Design the stiff ring inside the mouth of a small veneer basket. It keeps the mouth round and passes the load to the carrying handle.

All heights are measured down from the top of the rim.
- The heads of the wall staves bear on the ring's outside, at a diameter of 142.8 mm.
- Nine staples come in from outside, 40° apart. Their points go up to 5.8 mm deep into the ring and must not show. Eight are centred 6 mm down and one 9.5 mm down, with legs about 2.5 mm above and below.
- Two rivets with 3 mm shanks pass through on one diameter, 9.5 mm down, and are spread against the inside.

At proof load each rivet is pulled up with 15 N, applied 6.1 mm outside the ring's outer face. The mouth must stay at least 115 mm clear. Dry indoor use; 20,000 a year.

Staple points 5.8 mm deep call for a 7 mm wall, which covers them with 1.2 mm of wood and leaves a bore of 128.8 mm.

The rivet also tilts, as its load acts 9.6 mm from the middle of the wall. The peak pressure is 15/(3 × 7) × (1 + 6 × 9.6/7) = 6.6 MPa. Beech takes 7 to 10 MPa across the grain, so beech it is, with little to spare.

A height of 14 mm takes in the lowest staple leg. It leaves 7.9 mm of wood above the 3.2 mm rivet hole, where the rivet's outer end presses up, and 2.9 mm below, where its inner end presses down.

The ring is one steamed strip, wrapped past its own start, dried and glued. Both tails are trimmed flush after the glue has cured, so the strip bends at full thickness. The tightest inside radius is 56 mm, eight thicknesses. The scarf that remains is about 74 mm long, and good for some 2 kN at 2 MPa. It crosses one rivet hole, so its glue line must be sound there.

CAD program (FreeCAD, mm):

```python
"""Hoop. One strip, wrapped past its own start and glued to it. Both tails are trimmed flush, which leaves a scarf.

z = 0 is the hoop's underside; its top, at z = HOOP_H, is level with the top of the rim.
"""

import FreeCAD as App
import Part
from FreeCAD import Vector
from math import atan, cos, degrees, radians, sin, sqrt

RIM_D = 150
BAND_H = 19
HOOP_D, HOOP_T, HOOP_H = 142.8, 7, 14  # the band bears on the outer staves, these on the inner ones, and those on the hoop
BORE_R = HOOP_D / 2 - HOOP_T
SCARF_AT, SCARF_R = 165, 63  # the seam leaves the bore here, runs straight, then curves to the outside
GLUE_LINE = 0.1  # the scarf is filled with glue, which closes the ring before it is trimmed and fitted
SCARF_L = sqrt((HOOP_D / 2 - SCARF_R) ** 2 - (BORE_R - GLUE_LINE - SCARF_R) ** 2)
SCARF_TURN = degrees(atan(SCARF_L / (BORE_R - GLUE_LINE - SCARF_R)))
SCARF_CENTRE = Vector(BORE_R - GLUE_LINE - SCARF_R, SCARF_L, 0)  # of the curved part, with the start of the seam on +x
OUTER_TAIL_TURN = 63  # it ends short of a feather edge
HANDLE_T = 5
SIDES = (0, 180)
PIVOT_DROP = BAND_H / 2  # below the rim
PIVOT_HOLE = 3.2  # for a 3 mm split rivet; drilled through band, stave and hoop in one go, once the rim is stapled
LEG_X = RIM_D / 2 + HANDLE_T  # outside of a leg
GRIP = LEG_X - BORE_R  # the rivet is set to a stop: it draws the leg on to the band, and doesn't crush the veneers


def polar(radius, angle, centre=Vector(0, 0, 0)):
    """A point at this radius and angle around a centre."""
    return centre + Vector(radius * cos(radians(angle)), radius * sin(radians(angle)), 0)


# the end of the outer tail is square to the seam and runs out to the outside of the hoop
offset = HOOP_D / 2 - SCARF_R
along = offset * cos(radians(SCARF_TURN - OUTER_TAIL_TURN))
tail_end_r = sqrt((HOOP_D / 2) ** 2 - offset**2 + along**2) - along

bore_start = Vector(BORE_R, 0, 0)
outer_bend = Vector(BORE_R, SCARF_L, 0)
outer_tip = polar(SCARF_R + GLUE_LINE, OUTER_TAIL_TURN, SCARF_CENTRE)
outer_end = polar(tail_end_r, OUTER_TAIL_TURN, SCARF_CENTRE)
seam_end = polar(HOOP_D / 2, SCARF_TURN)
inner_bend = polar(SCARF_R, 0, SCARF_CENTRE)
inner_tip = Vector(BORE_R - GLUE_LINE, sqrt(BORE_R**2 - (BORE_R - GLUE_LINE) ** 2), 0)

# the bender takes no skived ends, so the scarf is cut after gluing
outline = [
    # outer tail
    Part.LineSegment(bore_start, outer_bend),
    Part.Arc(outer_bend, polar(SCARF_R + GLUE_LINE, OUTER_TAIL_TURN / 2, SCARF_CENTRE), outer_tip),
    Part.LineSegment(outer_tip, outer_end),
    # outside
    Part.Arc(outer_end, polar(HOOP_D / 2, -90), seam_end),
    # inner tail
    Part.Arc(seam_end, polar(SCARF_R, SCARF_TURN / 2, SCARF_CENTRE), inner_bend),
    Part.LineSegment(inner_bend, inner_tip),
    # bore
    Part.Arc(inner_tip, Vector(-BORE_R, 0, 0), bore_start),
]
profile = Part.Face(Part.Wire([curve.toShape() for curve in outline]))
hoop = profile.extrude(Vector(0, 0, HOOP_H))
hoop = hoop.rotated(Vector(0, 0, 0), Vector(0, 0, 1), SCARF_AT)

pivot = Part.makeCylinder(
    PIVOT_HOLE / 2, GRIP, Vector(RIM_D / 2, 0, HOOP_H - PIVOT_DROP), Vector(-1, 0, 0)
)
for side in SIDES:
    hoop = hoop.cut(pivot.rotated(Vector(0, 0, 0), Vector(0, 0, 1), side))

result = hoop
Part.show(result)
```
